This part encloses a bulldozer's axial piston pump and carries it on a gear case. Along the shaft from the mounting face, the gear case takes a 127 x 12.7 mm pilot in front and two bolts in 17.5 mm slots 181 mm apart; a 62 x 7 mm shaft seal starts at 0.5 mm, a 90 mm bearing cup backs at 36, and two 18 mm stops for the tilting plate stand at 72, 73 mm to either side. That plate, 182 mm wide, rocks about a vertical axis at 124 on two shells, 53 mm in back radius and 46.3 to 69 mm above and below the shaft, each held by an M4 screw. A port block closes the rear at 236 with four M16 screws on a 128 mm square and two 8 mm dowels; shells and screws pull apart with up to 76 kN. It holds oil at 2 bar, needs two 1 1/16-12 drains, one on top, and stands in mud; 400 a year.

The inside is wide and the load path runs from the shells back to the rear screws, so I make one deep shell that is open at full width only at the rear. Everything large enters there, and one core forms the cavity. At 400 a year that means a sand casting. At 2 bar the pull matters more than the pressure, and grey iron GJL-300 with main walls of 9 to 11 mm carries it.

The M16 threads are 28 mm deep in 30 mm lugs that blend into the walls. Two cast saddles back the shells and are bored to 53 mm radius right across. The cup's bore is 0.03 mm under size for a press fit. The mounting ears are 22 mm thick at the bolts, and the flange thickens toward the middle.

One dowel hole is round and the other a slot, so the first centres the port block and the second only stops it turning. The outside is painted against the mud.

The model, in CadQuery:

```python
"""Housing."""

import math
import cadquery as cq

FORE, AFT, ABOVE, BELOW, FAR = (1, 0, 0), (-1, 0, 0), (0, 0, 1), (0, 0, -1), (0, 1, 0)


class Holes:
    def __init__(self, places, way, d, depth, pitch=None):  # with a pitch they are tapped
        self.places, self.way, self.d, self.depth, self.pitch = places, way, d, depth, pitch


def polar(r, angle):
    return r * math.cos(math.radians(angle)), r * math.sin(math.radians(angle))


def four(a, b):
    return [(a, b), (-a, b), (-a, -b), (a, -b)]


DRAFT = 1.5
STOCK = 3
BREAK, FINE_BREAK = 0.5, 0.2  # chamfers on the cut edges that a hand meets
TIGHT = 0.03
PILOT_D, PILOT_L, BOLT_SPAN, BOLT_SLOT, BOLT_SEAT = 127, 12.7, 181, 17.5, (40, 30)  # the seat takes a 24 ring spanner
FLANGE = [(105, 27), (57, 74.5), (0, 76)]  # outlines are the (y, z) corners of one quarter
EAR_T, FLANGE_T, RECESS_D, RECESS_X = 22, 30, 111, 6
JOINT_X, RIM_X, NOSE_X = -236, -224, -93
BODY = [(107, 32), (80, 53), (54, 94), (0, 96)]
NOSE = [(NOSE_X, BODY), (-68, [(101, 32), (76, 51), (50, 88), (0, 90)]), (-59, [(90, 28), (68, 45), (44, 76), (0, 78)])]
NECK = [(-20, [(78, 30), (52, 70), (0, 71.5)]), (-38, [(73, 24), (46, 67), (0, 68.5)]), (-62, [(76, 24), (42, 69), (0, 70.5)])]
RIM = [(108, 31), (90, 43), (86, 62), (57, 97), (0, 99)]
RIB, RIB_W = [(-25, 72), (-60, 87), (-72, 98), (-116, 98), (-132, 92)], 42  # (x, z)
CASE_BOLTS, CASE_BOLT, LUG_R, LUG_END_X = four(64, 64), (16, 45), 15, -192
NAME_PLATE_HOLES = Holes([(-175 + x, -BODY[0][0], z) for x, z in four(15.5, 23)], FAR, 2.5, 5)
DRAIN_D, DRAIN_PITCH, DRAIN_DEPTH, DRAIN_SEATS, DRAIN_CONE, DRAIN_CONE_L, DRAIN_CONE_ANGLE = 26.99, 2.117, 20, (45, 48), 29.2, 3.3, 15  # SAE J1926-1, 1 1/16-12 UN
DRAINS = TOP_DRAIN, SIDE_DRAIN = cq.Plane((-95, 0, 96), FORE, ABOVE), cq.Plane((-180, *polar(110, 224)), FORE, (0, -1, -1))
DRAIN_BOSS = (40, 3)  # the side drain is plugged, the top one takes the line to the tank
DRAIN_RIDGE = [(-76, -48), (-83.5, -67), (-67, -83.5), (-50, -85), (-50, -48)]  # (y, z); it runs from the rim to that boss
MOUTH = [(98, 24), (74, 44), (49.5, 53), (49.5, 74), (0, 76)]
ROOM = [(98, 26), (72, 46), (60, 64), (47, 84), (0, 86)]
FLOOR, FLOOR_X = [(88, 26), (66, 43), (54, 58), (40, 74), (0, 77)], -70
CHEEK_POCKET_X, CHEEK_POCKET_Y, CHEEK_POCKET_R, CRADLE_Z, STOP_Y, STOP_D = -68, 58, 16, 72, 73, 18
DOWELS, DOWEL, DOWEL_SLOT = [(25, 87), (-12, -87)], (8, 20), 9
FRONT_BEARING = dict(bore=50, od=90, width=24.75, cone=23, cup=19, count=20, angle=16, lean=14.1, apex=-126.6)  # ISO 355, 32210
FRONT_CUP_X = -36
CAGE_ROOM = (78, 12)
CUP_START = 0.2
SEAL_OD = 62
SEAL_X = -0.5
SEAL_STOP = (56, -7.8)
SEAL_LEAD_IN = (64, 2.5)
CLIP_SLOT = 2.15
CLIP_DEPTH = 1.5
PIVOT_X = -124
SWASH_BACK = 52
CRADLE_R = 53
SHELL_ARC = 90
SHELL_Z = (46.3, 69)
SHELL_SCREW = (4, 12)
SHELL_SCREW_ANGLE = 20
SHELL_MIDDLES = (sum(SHELL_Z) / 2, -sum(SHELL_Z) / 2)
STOPS = [(PIVOT_X + SWASH_BACK, y) for y in (-STOP_Y, STOP_Y)]  # zero and full stroke


def drill(part, holes):
    """Cuts holes from a part; under a thread the tap drill goes three pitches further."""
    for p in holes.places:
        start = cq.Vector(p), cq.Vector(holes.way)
        part = part.cut(cq.Solid.makeCylinder(holes.d / 2, holes.depth, *start))
        if holes.pitch:
            part = part.cut(cq.Solid.makeCylinder((holes.d - holes.pitch) / 2, holes.depth + 3 * holes.pitch, *start))
    return part


def sink(part, holes):
    """Chamfers the mouths of holes in a part."""
    for p in holes.places:
        part = part.cut(cq.Solid.makeCone(holes.d / 2 + BREAK, holes.d / 2, BREAK, cq.Vector(p), cq.Vector(holes.way)))
    return part


def corners(quarter):
    """A quarter of an outline, mirrored both ways."""
    half = quarter + [(-y, z) for y, z in reversed(quarter) if y]
    return half + [(y, -z) for y, z in reversed(half)]


def rounded(plane, points, radius):
    """A face on a plane, with round corners except on the middle line."""
    face = cq.Face.makeFromWires(cq.Wire.makePolygon([cq.Vector(*p) for p in points], close=True))
    face = face.fillet2D(radius, [v for v in face.Vertices() if abs(v.X) > 1])
    return face.moved(cq.Location(plane))


def outline(x, quarter, radius):
    """A face across the shaft, with round corners."""
    return rounded(cq.Plane.named("YZ", (x, 0, 0)), corners(quarter), radius)


def prism(face, length):
    """A face drawn out along the shaft."""
    return cq.Workplane(obj=cq.Solid.extrudeLinear(face, cq.Vector(length, 0, 0)))


def ruled_loft(faces):
    return cq.Workplane(obj=cq.Solid.makeLoft([face.outerWire() for face in faces], True))


def edges_at(part, x):
    return part.edges().filter(lambda e: abs(e.startPoint().x - x) + abs(e.endPoint().x - x) < 0.01)


def seams(part, before, tool):
    """The edges of a part where the faces of a tool cross those that were there before."""
    old = cq.Compound.makeCompound([*before.edges().vals(), *tool.edges().vals()])
    middles = [(e, cq.Vertex.makeVertex(*e.positionAt(0.5).toTuple())) for e in part.edges().vals()]
    return [e for e, middle in middles if middle.distance(tool.val()) < 0.005 < middle.distance(old)]


def mouth_edges(part, plane, d):
    """Where a counterbore that stands on the plane breaks out of the casting."""
    on_wall = lambda p: p.z > 0.1 and abs(math.hypot(p.x, p.y) - d / 2) < 0.01
    return [edge for edge in part.edges().vals() if on_wall(plane.toLocalCoords(edge.positionAt(0.5)))]


def web(points, width, radius):
    """A drafted cast bar across the pump, from the (x, z) corners of its side view."""
    side = rounded(cq.Plane.named("XZ"), points, radius)
    half = cq.Workplane(obj=cq.Solid.extrudeLinear(side, cq.Vector(0, -width / 2, 0), DRAFT))
    return half.mirror("XZ", union=True).faces("<Y or >Y").edges().fillet(radius / 2)


def housing_casting():
    casting = prism(outline(RIM_X, BODY, 9), NOSE_X - RIM_X)
    casting = casting.union(ruled_loft([outline(x, quarter, 9) for x, quarter in NOSE]))
    for station, radius in ((1, 7), (0, 20), (2, 5)):
        casting = edges_at(casting, NOSE[station][0]).fillet(radius)

    neck = ruled_loft([outline(x, quarter, 12) for x, quarter in NECK])
    joined = casting.union(neck)
    casting = joined.newObject(seams(joined, casting, neck)).fillet(4)
    casting = edges_at(casting, NECK[1][0]).fillet(25)

    for y, z in CASE_BOLTS:  # lugs round the blind threads
        lug = cq.Workplane(obj=cq.Solid.makeCylinder(LUG_R, LUG_END_X - RIM_X, cq.Vector(RIM_X, y, z), cq.Vector(FORE)))
        lug = edges_at(lug, LUG_END_X).fillet(12)
        joined = casting.union(lug)
        edges = [edge for edge in seams(joined, casting, lug) if edge.Center().x > RIM_X + 0.1]
        casting = joined.newObject(edges).fillet(5)

    tip = FLANGE[0][0] + 1
    wedge = (  # it thickens from the ears to the middle
        cq.Workplane("XY", origin=(0, 0, -PILOT_D))
        .polyline([(0, -tip), (0, tip), (-EAR_T - 1, tip), (-FLANGE_T, 0), (-EAR_T - 1, -tip)])
        .close()
        .extrude(2 * PILOT_D)
    )
    flange = prism(outline(0, FLANGE, 11), -FLANGE_T).intersect(wedge)
    flange = flange.edges().filter(lambda e: e.Center().x < -EAR_T and e.Length() < PILOT_D).fillet(3)
    casting = casting.union(flange)

    casting = casting.union(prism(outline(JOINT_X, RIM, 7), RIM_X - JOINT_X))
    casting = casting.union(ruled_loft([outline(RIM_X, RIM, 7), outline(RIM_X + 9, [(0.9 * y, 0.9 * z) for y, z in RIM], 7)]))
    casting = casting.union(web(RIB + [(x, -z) for x, z in reversed(RIB)], RIB_W, 8))

    ridge = rounded(cq.Plane.named("YZ", (RIM_X, 0, 0)), DRAIN_RIDGE, 4)
    casting = casting.union(prism(ridge, SIDE_DRAIN.origin.x - RIM_X))
    boss = (  # the drain's boss runs out along the draw of the mould
        cq.Workplane(SIDE_DRAIN)
        .workplane(offset=DRAIN_BOSS[1])
        .circle(DRAIN_BOSS[0] / 2)
        .workplane(offset=-16 - DRAIN_BOSS[1])
        .center(0, -9)
        .ellipse(DRAIN_BOSS[0] / 2 + 3, DRAIN_BOSS[0] / 2 + 10.5)
        .loft()
    )
    return casting.union(boss)


def saddles():
    """They carry the shells; as cast."""
    bottom, height = SHELL_Z[0] - STOCK, ROOM[-1][1] - SHELL_Z[0] + STOCK
    reach, half = polar(CRADLE_R, SHELL_ARC / 2 + 1)
    seat = (
        cq.Workplane("XY", origin=(0, 0, bottom))
        .polyline([(PIVOT_X + reach, -half), (FLOOR_X + 8, -half - 6), (FLOOR_X + 8, half + 6), (PIVOT_X + reach, half)])
        .close()
        .extrude(height)
        .cut(cq.Workplane("XY", origin=(PIVOT_X, 0, bottom)).circle(CRADLE_R - STOCK).extrude(height))
    )
    return seat.mirror("XY", union=True)


def housing_room():
    stations = (JOINT_X, MOUTH), (LUG_END_X - 6, MOUTH), (LUG_END_X + 10, ROOM), (NOSE_X, ROOM), (FLOOR_X, FLOOR)
    room = ruled_loft([outline(x, quarter, 5) for x, quarter in stations]).cut(saddles())
    room = drill(room, Holes([(x, y, 0) for x, y in STOPS], FORE, STOP_D, -FLOOR_X))
    return drill(room, Holes([TOP_DRAIN.origin], BELOW, DRAIN_BOSS[0], DRAIN_DEPTH))


HOUSING_BORES = [
    Holes([(RECESS_X, 0, 0)], AFT, SEAL_STOP[0], RECESS_X - FRONT_CUP_X),
    Holes([(RECESS_X, 0, 0)], AFT, SEAL_OD, RECESS_X - SEAL_STOP[1]),
    Holes([(CHEEK_POCKET_X, 0, 0)], FORE, CAGE_ROOM[0], FRONT_CUP_X + CAGE_ROOM[1] - CHEEK_POCKET_X),
    Holes([(CHEEK_POCKET_X, 0, 0)], FORE, FRONT_BEARING["od"] - TIGHT, FRONT_CUP_X - CHEEK_POCKET_X),
    Holes([(CHEEK_POCKET_X, 0, 0)], FORE, FRONT_BEARING["od"] + CUP_START, FRONT_CUP_X - FRONT_BEARING["cup"] - 1 - CHEEK_POCKET_X),
    *[Holes([drain.toWorldCoords((0, 0, 10))], -drain.zDir, d, 10) for drain, d in zip(DRAINS, DRAIN_SEATS)],
]
SHELL_SCREW_WAY = (*polar(1, SHELL_SCREW_ANGLE), 0)
HOUSING_PIN = Holes([(JOINT_X, *DOWELS[0])], FORE, DOWEL[0], 11)
HOUSING_HOLES = [
    *[Holes([drain.origin], -drain.zDir, DRAIN_D, 40, DRAIN_PITCH) for drain in DRAINS],
    Holes([(JOINT_X, *p) for p in CASE_BOLTS], FORE, CASE_BOLT[0], 28, 2),
    Holes([cq.Vector(PIVOT_X, 0, z) + cq.Vector(SHELL_SCREW_WAY) * (CRADLE_R - 1) for z in SHELL_MIDDLES], SHELL_SCREW_WAY, SHELL_SCREW[0], 11, 0.7),
]


def drain_mouth():
    """The O-ring's cone, with a broken edge above it and 45 degrees down to the thread."""
    cone = lambda depth: (DRAIN_CONE / 2 - depth * math.tan(math.radians(DRAIN_CONE_ANGLE)), -depth)
    bottom = -DRAIN_CONE_L - 1
    return (
        cq.Workplane("XZ")
        .polyline([(0, 0), (cone(FINE_BREAK)[0] + FINE_BREAK, 0), cone(FINE_BREAK), cone(DRAIN_CONE_L), (cone(DRAIN_CONE_L)[0] - 1, bottom), (0, bottom)])
        .close()
        .revolve(360, (0, 0, 0), (0, 1, 0))
    )


housing = housing_casting().union(cq.Workplane("YZ").circle(PILOT_D / 2).extrude(PILOT_L))
housing = edges_at(housing, PILOT_L).chamfer(1)
housing = housing.cut(
    cq.Solid.makeCone(RECESS_D / 2 - PILOT_L + RECESS_X, RECESS_D / 2, PILOT_L - RECESS_X, cq.Vector(RECESS_X, 0, 0), cq.Vector(FORE))
)
housing = housing.cut(housing_room())
housing = housing.cut(  # room for the swashplate between the saddles
    cq.Workplane("YZ", origin=(CHEEK_POCKET_X, 0, 0))
    .rect(2 * CHEEK_POCKET_Y, 2 * SHELL_Z[0])
    .extrude(-25)
    .edges("|X")
    .fillet(CHEEK_POCKET_R)
)

housing = housing.cut(
    cq.Workplane("YZ")
    .rarray(BOLT_SPAN + BOLT_SEAT[0], 1, 2, 1)
    .slot2D(BOLT_SEAT[0] + BOLT_SLOT, BOLT_SLOT)
    .extrude(-FLANGE_T)
)
slot_ends = housing.edges("|X").filter(
    lambda e: abs(abs(e.Center().y) - FLANGE[0][0]) < 0.01 and abs(e.Center().z) < BOLT_SLOT
)
mounting_face = housing.faces("|X").filter(lambda f: abs(f.Center().x) < BREAK).val()
joint_face = housing.faces("<X").val()
housing = housing.newObject(
    [*mounting_face.outerWire().Edges(), *slot_ends.vals(), *joint_face.outerWire().Edges()]
).chamfer(BREAK)

for side in (-1, 1):
    seat = (  # flat seat for the bolt's washer
        cq.Workplane("XY")
        .box(BOLT_SEAT[1], BOLT_SEAT[0], BOLT_SEAT[0] + 4)
        .edges("|Y")
        .fillet(5)
        .translate((-EAR_T - BOLT_SEAT[1] / 2, side * BOLT_SPAN / 2, 0))
    )
    seated = housing.cut(seat)
    housing = seated.newObject(seams(seated, housing, seat)).chamfer(BREAK)

housing = housing.cut(
    cq.Solid.makeCone(SEAL_OD / 2, SEAL_LEAD_IN[0] / 2, SEAL_LEAD_IN[1], cq.Vector(RECESS_X - SEAL_LEAD_IN[1], 0, 0), cq.Vector(FORE))
)
for drain in DRAINS:
    housing = housing.cut(drain_mouth().val().moved(cq.Location(drain)))
housing = drill(housing, Holes([(SEAL_X, 0, 0)], FORE, SEAL_OD + 2 * CLIP_DEPTH, CLIP_SLOT))
housing = drill(housing, Holes([(PIVOT_X, 0, -CRADLE_Z)], ABOVE, 2 * CRADLE_R, 2 * CRADLE_Z))
housing = housing.cut(  # one dowel centres the port block, the other only keeps it from turning
    cq.Workplane("YZ", origin=(JOINT_X, *DOWELS[1])).slot2D(DOWEL_SLOT, DOWEL[0], 90).extrude(HOUSING_PIN.depth)
)
for holes in (*HOUSING_BORES, HOUSING_PIN, *HOUSING_HOLES, NAME_PLATE_HOLES):
    housing = drill(housing, holes)
housing = sink(housing, NAME_PLATE_HOLES)

spot_face = (
    housing.faces(cq.selectors.ParallelDirSelector(SIDE_DRAIN.zDir))
    .faces(cq.selectors.DirectionMinMaxSelector(SIDE_DRAIN.zDir))
    .val()
)
housing = housing.newObject(
    [*spot_face.outerWire().Edges(), *mouth_edges(housing, TOP_DRAIN, DRAIN_SEATS[0])]
).chamfer(BREAK)

result = housing
```
